Beside a robot's tool-changing plate, this box carries a block of spring contacts and houses the wires to two sockets. Datum: the module's centre in plan, with heights from the plate's tool face; y points away from the plate.

- Plate side at y = −24: M5 threads, 14 deep, at x ±22, heights −27 and −48.
- Contact block: 54 x 48 mm, resting at −15, held by M3 screws at x ±18.5, y ±12.5, which reach 5 mm in.
- Contact tails hang to −21 within x ±13 and y −18 to +13. Seventeen leads of 70 mm are soldered to them.
- M23 socket: M20 x 1.5 stud, 6 mm long, 28 mm square body, facing away from the plate.
- M8 socket: M8 x 1 stud, 12 mm long, on the +x side.
- The box itself stays above −70, the robot's face. Dust and spatter; 300 a year.

At 300 a year a casting tool has little to save on a simple box, so it is milled from 6061 aluminium, 54 x 48 x 43 mm.

One pocket, 30 x 37 mm and 40 mm deep, gives the leads room to fold and leaves a 3 mm floor. Its 7.5 mm corners admit a cutter of up to 15 mm, less than three diameters deep.

The pocket is narrow across x on purpose. The 12 mm side walls take the M3 threads from above and the 5.5 mm holes for long M5 screws, which run through the full 48 mm. The outer wall is 6.5 mm, matched to the 6 mm stud of the large socket. The small socket enters a side wall at −36, between the two M5 holes and at least 2.2 mm clear of them; its 12 mm stud just fills that wall.

The part in FreeCAD (millimetres):

```python
"""Signal housing."""

import FreeCAD as App
import Part
from FreeCAD import Vector

G1_8, G1_2 = 9.73, 20.96  # ISO 228 pipe threads
THREADS = {3: (0.5, 2.5), 4: (0.7, 3.3), 5: (0.8, 4.2), 6: (1, 5), 8: (1.25, 6.8), 10: (1.5, 8.5),  # pitch, tap drill
           16: (1.5, 14.5), 20: (1.5, 18.5), 26: (1.5, 24.5), G1_8: (0.907, 8.8), G1_2: (1.814, 19)}
RUN_OUT = 3  # pitches drilled below a thread
TAP_H = 14
SHORT_TAP_H = 7
CLEAR = {3: 3.4, 4: 4.5, 5: 5.5, 6: 6.6}
SIGNAL_W = 54
SIGNAL_L = 48
BLOCK_Z = -15
MODULE_Z = -58
BLOCK_SCREWS = [(x, y) for x in (-18.5, 18.5) for y in (-12.5, 12.5)]
ROOM_W, ROOM_L, ROOM_R, ROOM_Y, ROOM_Z = 30, 37, 7.5, -1, -55
SIGNAL_SCREWS = [(x, z) for x in (-22, 22) for z in (-27, -48)]
SOCKET_Z, SIDE_SOCKET = -38, (10, -36)


def rounded_block(width, length, radius, y, bottom, top):
    block = Part.makeBox(width, length, top - bottom, Vector(-width / 2, y - length / 2, bottom))
    upright = [e for e in block.Edges if e.BoundBox.ZLength > (top - bottom) / 2]
    return block.makeFillet(radius, upright)


def drilled(points, direction, d, depth):
    return [Part.makeCylinder(d / 2, depth, p, direction) for p in points]


def tapped(points, direction, d, depth):
    pitch, core = THREADS[d]
    return drilled(points, direction, d, depth) + drilled(points, direction, core, depth + RUN_OUT * pitch)


housing = rounded_block(SIGNAL_W, SIGNAL_L, 1, 0, MODULE_Z, BLOCK_Z)
housing = housing.cut(rounded_block(ROOM_W, ROOM_L, ROOM_R, ROOM_Y, ROOM_Z, 0))

holes = tapped([Vector(x, y, BLOCK_Z) for x, y in BLOCK_SCREWS], Vector(0, 0, -1), 3, SHORT_TAP_H)
holes += drilled([Vector(x, -SIGNAL_L / 2, z) for x, z in SIGNAL_SCREWS], Vector(0, 1, 0), CLEAR[5], SIGNAL_L)
holes += drilled([Vector(0, SIGNAL_L / 2, SOCKET_Z)], Vector(0, -1, 0), 20, TAP_H)  # M20 x 1.5
holes += drilled([Vector(SIGNAL_W / 2, *SIDE_SOCKET)], Vector(-1, 0, 0), 8, SIGNAL_W / 2)  # M8 x 1
for hole in holes:
    housing = housing.cut(hole)

result = housing.removeSplitter()
Part.show(result)
```
